Closing the gear train of a small steering servo, this cover also holds the upper output bearing, steadies three gear pins and stops the output's travel. Heights are from the servo's underside and y from the case's centre: the joint is at 19.2, where a 17.7 x 39.2 mm rim, with an O-ring of 0.5 mm cord round its foot, rises to 20.8; the 10 x 2.5 mm bearing starts at 23.4 on y 10.9, with a 6 mm shaft and a 1 mm O-ring above it and the horn's spline from 27.3; 1.5 mm pins end at 25.7 (y -15.8 and -7.4) and 25.4 (y 0.7), and the highest wheel, 13.8 mm across on y -7.4, ends at 24.6. A 2 mm stop pin circles the shaft at 6.3 mm radius, up to 23.1, and must stop 90 degrees either side of +y under 233 N; the bearing takes up to 201 N, four M2 screws at x ±7.4, y ±18.1 reach 22.9, and 2,000 covers are used yearly in dust and splashes.

Bearing seat, pin holes and locating socket must agree with the deck below, so the whole inside is milled in one setting from 6061-T6, then anodised. The socket clears the rim by 0.05 mm a side. Pin holes are 1.55 mm with lead-ins, so the cover slips over all three pins together.

The stop is a half-round pocket whose two straight walls lie 1 mm, the pin's radius, behind the output axis. The pin therefore stops after 180 degrees. About 1.4 mm of its height bears on the wall, which is flat, so the round pin touches it along a line. There 233 / 1.4 = 166 N/mm makes a peak of about 1,750 MPa, far above the alloy's yield of 276 MPa. The wall therefore dents until it carries the pin at about three times its yield, on a strip 166 / 830 = 0.2 mm wide and 0.005 mm deep. That shifts the stop by only 0.05 degrees, and it holds.

The roof over the highest wheel is at 25.0, under a plateau at 26.0. Above the bearing, a 7.7 mm bore squeezes the O-ring from 1 to 0.85 mm. The M2 threads begin above the socket, at 20.9, so the screws hold in less than 2 mm of metal.

CAD program (build123d, mm):

```python
"""Top cover."""

import math
from typing import NamedTuple
from build123d import *

WIDTH, LENGTH, HEIGHT = 20, 41, 26.4  # the height runs to the label pad
CORNER = 1  # chamfer of the upright corners
EDGE = 0.2  # broken edges
LEAD_IN, LEAD_ANGLE = 0.3, 30  # length and slope of the lead-ins
LEAD_RISE = LEAD_IN * math.tan(math.radians(LEAD_ANGLE))
Z_TAB = 19.2  # tab tops, middle case to top cover
PINION_BACKLASH, WHEEL_BACKLASH = 0.01, 0.02  # taken off the teeth; together they are the play of a mesh


class Gear(NamedTuple):
    module: float
    teeth: int
    shift: float
    tip_d: float
    width: float
    backlash: float = PINION_BACKLASH


MOTOR_PINION = Gear(0.3, 7, 0.55, 2.94, 1.6)
WHEEL_1 = Gear(0.3, 23, -0.55, 7.14, 1.2, WHEEL_BACKLASH)
PINION_1 = Gear(0.3, 11, 0.4, 4.1, 2.9)
WHEEL_2 = Gear(0.3, 45, -0.4, 13.8, 1.2, WHEEL_BACKLASH)
PINION_2 = Gear(0.3, 12, 0.3, 4.35, 2.9)
WHEEL_3 = Gear(0.3, 42, -0.3, 13, 1.4, WHEEL_BACKLASH)
PINION_3 = Gear(0.4, 9, 0.45, 4.65, 5.6)
OUTPUT_WHEEL = Gear(0.4, 42, -0.45, 17.2, 3.5, WHEEL_BACKLASH)
PIN_SLIP = 1.55
FLOAT = 0.1  # end play above a gear or bearing


def centres(pinion, wheel):
    return pinion.module * (pinion.teeth + wheel.teeth) / 2


Y_OUT = 10.9
Y_GEAR_3 = Y_OUT - centres(PINION_3, OUTPUT_WHEEL)
Y_GEAR_2 = Y_GEAR_3 - centres(PINION_2, WHEEL_3)
Y_GEAR_1 = Y_GEAR_2 - centres(PINION_1, WHEEL_2)
Y_MOTOR = Y_GEAR_1 + centres(MOTOR_PINION, WHEEL_1)
Z_GEAR_12 = 21.7  # undersides of gears 1 and 2
Z_GEAR_3 = 17.55
Z_PIN_TOPS = (25.7, 25.7, 25.4)  # the pins are pressed in to these heights
BEARING_D = 10
BEARING_WIDTH = 2.5
Z_UPPER_BEARING = 23.4
STOP_PIN_D = 2
Z_DECK = 20.8
RIM_WIDTH = 17.7
RIM_LENGTH = 39.2
RIM_CORNER = 1.5
RIM_PLAY = 0.05
SEAL_STEP_WIDTH = 0.6
SEAL_STEP_DEPTH = 0.4
SCREW_PITCH = (14.8, 36.2)
SCREW_D = 2
SCREW_TAP_DRILL = 1.6
WHEEL_ROOM_R = 8.8
PIN_BOSS_D = 3
CUP_D = 4.3
Z_FACET, FACET_ANGLE = 21.6, 30
Z_SHOULDER, Z_PLATEAU = 24.4, 26
PLATEAU_WIDTH, PLATEAU_NOSE, PLATEAU_CHAMFER = 17.8, -20.3, 0.4
PAD_WIDTH, PAD_NOSE, PAD_END = 15.8, -18.9, -1.7
NOSE_SWEEP, NOSE_R, NOSE_CORNER = 16, 8, 1.3
LABEL_WIDTH = 14.2
LABEL_LENGTH = 13.1
LABEL_CORNER = 1
Y_LABEL = -9.2
LABEL_THICK = 0.2
RING_R, RING_FLAT_R, Z_RING, Z_RING_EDGE = 8.3, 7, 26.7, 26.25
SPOKES, SPOKE_ROOT, SPOKE_TAPER = 5, 2.7, 17
SCALLOP_R, SCALLOP_CORNER, SCALLOP_ARC, Z_SCALLOP = 6.8, 0.8, 40, 26.2
BOSS_R, Z_BOSS = 5.5, 27.3
Z_WHEEL_ROOF, Z_LOW_ROOF, Z_HIGH_ROOF = 21.5, 23.5, 25
GEAR_ROOM = 0.3  # round the wheels
STOP_ARC_R, ROOF_CORNER, BEARING_BOSS_R = 7.5, 1.05, 5.9
PIN_3_BOSS_SHIFT = 0.4  # keeps that boss clear of wheel 2
SHAFT_SEAL_BORE, SHAFT_HOLE, Z_SHAFT_SEAL_ROOF = 7.7, 6.2, 27
Z_COVER_TAP, Z_COVER_DRILL = 23.5, 24.1
MOTOR_SCREW_PITCH = 12
SCREW_PLACES = [(sx * SCREW_PITCH[0] / 2, sy * SCREW_PITCH[1] / 2) for sy in (-1, 1) for sx in (-1, 1)]
PIN_PLACES = [(0, Y_GEAR_1), (0, Y_GEAR_2), (0, Y_GEAR_3)]
Z_BEARING_ROOF = Z_UPPER_BEARING + BEARING_WIDTH + FLOAT
Z_TOP_2, Z_TOP_3 = Z_GEAR_12 + PINION_2.width, Z_GEAR_3 + PINION_3.width
PINION_ROOM_R, Z_PINION_ROOF = PINION_1.tip_d / 2 + GEAR_ROOM, Z_GEAR_12 + PINION_1.width + FLOAT
ROOF_BOSSES = [((0, Y_GEAR_2), Z_TOP_2 + FLOAT), ((0, Y_GEAR_3 + PIN_3_BOSS_SHIFT), Z_TOP_3 + FLOAT)]  # place and lower face
COVER_PIN_HOLES = list(zip(PIN_PLACES, (Z_PINION_ROOF, Z_TOP_2 + FLOAT, Z_TOP_3 + FLOAT), [z + FLOAT for z in Z_PIN_TOPS]))
UP = (Align.CENTER, Align.CENTER, Align.MIN)
DOWN = (Align.CENTER, Align.CENTER, Align.MAX)


def level(z):
    return Plane.XY.offset(z)


def hung(x, y, z):
    """Upside down, with its origin at z."""
    return Location((x, y, z), (180, 0, 0))


def corners(sketch):
    """The vertices at which an outline has a kink."""
    def kinked(vertex):
        a, b = [e.tangent_at(Vector(vertex)) for e in sketch.edges() if e.distance_to(vertex) < 1e-6][:2]
        return a.cross(b).length > 0.01
    return [v for v in sketch.vertices() if kinked(v)]


def case_outline():
    with BuildSketch() as sketch:
        Rectangle(WIDTH, LENGTH)
        chamfer(sketch.vertices(), CORNER)
    return sketch.sketch


def rim_outline(grow=0):
    with BuildSketch() as sketch:
        RectangleRounded(RIM_WIDTH + 2 * grow, RIM_LENGTH + 2 * grow, RIM_CORNER + grow)
    return sketch.sketch


def shield_outline(width, nose, end):
    """Straight sides and a blunt nose toward the motor end."""
    shoulder = nose + width / 2 * math.tan(math.radians(NOSE_SWEEP))
    with BuildSketch() as sketch:
        Polygon((0, nose), (width / 2, shoulder), (width / 2, end), (-width / 2, end), (-width / 2, shoulder), align=None)
        tip, shoulders, _ = sketch.vertices().group_by(Axis.Y)
        fillet(shoulders, NOSE_CORNER)
        fillet(sketch.vertices().group_by(Axis.Y)[0], NOSE_R)
    return sketch.sketch


def plateau_outline():
    shield = shield_outline(PLATEAU_WIDTH, PLATEAU_NOSE, Y_OUT)
    with BuildSketch() as sketch:
        add(shield)
        with Locations((0, Y_OUT)):
            Circle(PLATEAU_WIDTH / 2)
    return sketch.sketch


def pad_outline():
    shield = shield_outline(PAD_WIDTH, PAD_NOSE, PAD_END)
    with BuildSketch() as sketch:
        add(shield)
        fillet(sketch.vertices().group_by(Axis.Y)[-1], NOSE_CORNER)
    return sketch.sketch


def label_outline(grow=0):
    with BuildSketch() as sketch:
        RectangleRounded(LABEL_WIDTH + 2 * grow, LABEL_LENGTH + 2 * grow, LABEL_CORNER + grow)
    return sketch.sketch


def scallop_outline():
    """The gaps between the spokes of the ring, about the output axis; one spoke points to +y."""
    reach = RING_R + 2
    taper = math.tan(math.radians(SPOKE_TAPER))
    foot, head = SPOKE_ROOT / 2 + taper, SPOKE_ROOT / 2 - (reach + 1 - SCALLOP_R) * taper
    with BuildSketch() as sketch:
        Circle(reach)
        Circle(SCALLOP_R, mode=Mode.SUBTRACT)
        with PolarLocations(0, SPOKES, start_angle=90):
            Polygon((SCALLOP_R - 1, -foot), (reach + 1, -head), (reach + 1, head), (SCALLOP_R - 1, foot), align=None, mode=Mode.SUBTRACT)
        fillet([v for v in corners(sketch) if Vector(v).length < RING_R], SCALLOP_CORNER)
    return sketch.sketch


def low_roof_outline():
    """Room in the top cover for the wheels, the motor screws and the stop pin, whose travel ends at the two straight walls."""
    wheel_2, wheel_3 = WHEEL_2.tip_d / 2 + GEAR_ROOM, WHEEL_3.tip_d / 2 + GEAR_ROOM
    with BuildSketch() as sketch:
        with Locations((0, Y_OUT)):
            Circle(STOP_ARC_R)
        with Locations((0, Y_OUT - STOP_PIN_D / 2)):
            Rectangle(WIDTH, WIDTH, align=(Align.CENTER, Align.MAX), mode=Mode.SUBTRACT)
        fillet(sketch.vertices().group_by(Axis.Y)[0], ROOF_CORNER)
        with Locations((0, Y_OUT)):
            Circle(BEARING_D / 2 + GEAR_ROOM)
        with Locations((0, Y_GEAR_3)):
            Circle(wheel_3)
        with Locations((0, Y_GEAR_2)):
            Circle(wheel_2)
        with Locations((0, Y_GEAR_1)):
            Circle(WHEEL_1.tip_d / 2 + GEAR_ROOM)
        with Locations((0, Y_MOTOR)):
            SlotCenterToCenter(MOTOR_SCREW_PITCH, CUP_D + 2 * GEAR_ROOM)
    return sketch.sketch


def high_roof_outline():
    """Room in the top cover over wheels 2 and 3."""
    with BuildSketch() as sketch:
        with Locations((0, Y_GEAR_2)):
            Circle(WHEEL_2.tip_d / 2 + GEAR_ROOM)
        with Locations((0, Y_GEAR_3)):
            Circle(WHEEL_3.tip_d / 2 + GEAR_ROOM)
        with Locations((0, Y_OUT)):
            Circle(BEARING_BOSS_R, mode=Mode.SUBTRACT)
        fillet([v for v in corners(sketch) if v.Y > Y_GEAR_3 + PIN_BOSS_D], ROOF_CORNER)
    return sketch.sketch


def led_hole(d, depth):
    """A flat-ended hole down from the origin, with a lead-in at its mouth."""
    with BuildPart() as hole:
        Cylinder(d / 2, depth, align=DOWN)
        Cone(d / 2, d / 2 + LEAD_RISE, LEAD_IN, align=DOWN)
    return hole.part


def rims(part, z, radius):
    """The circular edges of one radius at one height."""
    return [e for e in part.edges().filter_by(GeomType.CIRCLE) if abs(e.radius - radius) < 1e-4 and abs(e.arc_center.Z - z) < 1e-4]


with BuildPart() as cover:
    extrude(level(Z_TAB) * case_outline(), Z_SHOULDER - Z_TAB)
    chamfer(cover.edges().group_by(Axis.Z)[-1], EDGE)
    lean = math.tan(math.radians(FACET_ANGLE)) * math.sqrt(2)
    for sx in (-1, 1):
        for sy in (-1, 1):
            facet = Plane((sx * WIDTH / 2, sy * (LENGTH / 2 - CORNER), Z_FACET), z_dir=(sx, sy, lean))
            split(bisect_by=facet, keep=Keep.BOTTOM)

    # plateau and label pad
    extrude(level(Z_SHOULDER) * plateau_outline(), Z_PLATEAU - Z_SHOULDER)
    chamfer(cover.edges().group_by(Axis.Z)[-1], PLATEAU_CHAMFER)
    extrude(level(Z_PLATEAU) * pad_outline(), HEIGHT - Z_PLATEAU)
    chamfer(cover.edges().group_by(Axis.Z)[-1], EDGE)
    extrude(Pos(0, Y_LABEL, HEIGHT) * label_outline(), -LABEL_THICK, mode=Mode.SUBTRACT)
    chamfer(cover.faces().sort_by(Axis.Z)[-1].inner_wires()[0].edges(), EDGE / 2)

    # spoked ring and boss round the output
    output_axis = Axis((0, Y_OUT, 0), (0, 0, 1))
    with BuildSketch(Plane.XZ.offset(-Y_OUT)):
        Polygon((0, Z_PLATEAU), (RING_R, Z_PLATEAU), (RING_R, Z_RING_EDGE), (RING_FLAT_R, Z_RING), (BOSS_R, Z_RING),
                (BOSS_R, Z_BOSS - EDGE), (BOSS_R - EDGE, Z_BOSS), (0, Z_BOSS), align=None)
    revolve(axis=output_axis)
    extrude(Pos(0, Y_OUT, Z_SCALLOP) * scallop_outline(), Z_BOSS - Z_SCALLOP, mode=Mode.SUBTRACT)
    for k in range(SPOKES):
        start = math.radians(-90 - SCALLOP_ARC / 2 + k * 360 / SPOKES)
        with BuildSketch(Plane((0, Y_OUT, 0), x_dir=(math.cos(start), math.sin(start), 0), z_dir=(math.sin(start), -math.cos(start), 0))):
            with Locations((SCALLOP_R, Z_RING)):
                Polygon((-2 * EDGE, EDGE), (EDGE, -2 * EDGE), (EDGE, EDGE), align=None)
        revolve(axis=output_axis, revolution_arc=SCALLOP_ARC, mode=Mode.SUBTRACT)

    # inside: seal step, socket for the deck, gear rooms, pin bosses
    extrude(level(Z_TAB) * rim_outline(SEAL_STEP_WIDTH), SEAL_STEP_DEPTH, mode=Mode.SUBTRACT)
    extrude(level(Z_TAB) * rim_outline(RIM_PLAY), Z_DECK + FLOAT - Z_TAB, mode=Mode.SUBTRACT)
    with Locations((0, Y_OUT, Z_TAB)):
        Cylinder(WHEEL_ROOM_R, Z_WHEEL_ROOF - Z_TAB, align=UP, mode=Mode.SUBTRACT)
    extrude(level(Z_TAB) * low_roof_outline(), Z_LOW_ROOF - Z_TAB, mode=Mode.SUBTRACT)
    extrude(level(Z_TAB) * high_roof_outline(), Z_HIGH_ROOF - Z_TAB, mode=Mode.SUBTRACT)
    with Locations((0, Y_GEAR_1, Z_TAB)):
        Cylinder(PINION_ROOM_R, Z_PINION_ROOF - Z_TAB, align=UP, mode=Mode.SUBTRACT)
    for place, z in ROOF_BOSSES:
        with Locations((*place, z)):
            Cylinder(PIN_BOSS_D / 2, Z_HIGH_ROOF - z, align=UP)
    for place, mouth, end in COVER_PIN_HOLES:
        with Locations(hung(*place, mouth)):
            add(led_hole(PIN_SLIP, end - mouth), mode=Mode.SUBTRACT)

    # bearing seat, O-ring groove, shaft hole and M2 threads
    with Locations(hung(0, Y_OUT, Z_LOW_ROOF)):
        add(led_hole(BEARING_D, Z_BEARING_ROOF - Z_LOW_ROOF), mode=Mode.SUBTRACT)
        CounterBoreHole(SHAFT_HOLE / 2, SHAFT_SEAL_BORE / 2, Z_SHAFT_SEAL_ROOF - Z_LOW_ROOF)
    chamfer(rims(cover.part, Z_BEARING_ROOF, SHAFT_SEAL_BORE / 2), LEAD_IN)
    for d, end in ((SCREW_D, Z_COVER_TAP), (SCREW_TAP_DRILL, Z_COVER_DRILL)):
        with BuildSketch(level(Z_TAB)), Locations(*SCREW_PLACES):
            Circle(d / 2)
        extrude(amount=end - Z_TAB, mode=Mode.SUBTRACT)

result = cover.part
```
